- Job: keep the two ends of a toothed drive belt in the grooves of a clamp block, on each axis of a glue dispensing robot.
- Datum: x along the belt from the block's middle; z up from the fixed web below.
- Block: 37 mm long, z 3 to 24. Its ledge runs from z 19.3 to 24, with M3 tapped holes at x ±12, z 21.
- Belt: 15 mm wide, z 4 to 19. Its back stands 0.04 mm proud of the ledge.
- A saddle plate lies on the block at z 24. Guide blocks leave 5.6 mm in front of the ledge, screw heads included.
- Belt pull reaches 209 N and is carried by the grooves. Allow 70 N pushing the belt's back outward.
- Dry indoor use; 900 a year.

The grooves carry the pull, so this part only has to stop the teeth from climbing out. A flat plate does that. It is laser-cut from 3 mm 5052 aluminium, and the two 3.4 mm holes are drilled in a jig.

It is 37 mm long like the block and 20.8 mm high, which leaves 0.1 mm below the saddle plate. But the 3.4 mm holes let it shift 0.2 mm either way on its M3 screws, so it can stand 0.1 mm above the block and hold the saddle off its seat. It must be pushed down toward the web while the screws are tightened; its top then lies 0.3 mm below the saddle plate.

The screws sit on the ledge, beside the belt. The 70 N acts 9.5 mm from them, giving 665 N mm. Across the section through both holes, 30.2 x 3 mm, that is about 15 MPa. With 1.65 mm button heads the stack is 4.65 mm, inside the 5.6 mm available. The flat back touches the ledge and squeezes the belt by the 0.04 mm that it stands proud.

The part in CadQuery (millimetres):

```python
"""Clamp plate."""

import cadquery as cq

TROUGH = 24
PULLEY_D = 18.34
BELT_T = 1.2
CLAMP_L = 37
CLAMP_LOW = 3
CLAMP_PLATE_T = 3
CLAMP_SQUEEZE = 0.04
CLAMP_SCREW_AT = (12, 21)
CLAMP_FACE = PULLEY_D / 2 + BELT_T - CLAMP_SQUEEZE
CLEARANCE = {3: 3.4, 4: 4.5, 5: 5.5, 6: 6.6, 8: 9}

x, z = CLAMP_SCREW_AT

result = (
    cq.Workplane("XZ", origin=(0, CLAMP_FACE, (CLAMP_LOW + TROUGH) / 2))
    .rect(CLAMP_L, TROUGH - CLAMP_LOW - 0.2)
    .extrude(-CLAMP_PLATE_T)
    .edges("|Y")
    .fillet(1)
    .copyWorkplane(cq.Workplane("XZ", origin=(0, CLAMP_FACE, 0)))
    .pushPoints([(-x, z), (x, z)])
    .hole(CLEARANCE[3])
)
```
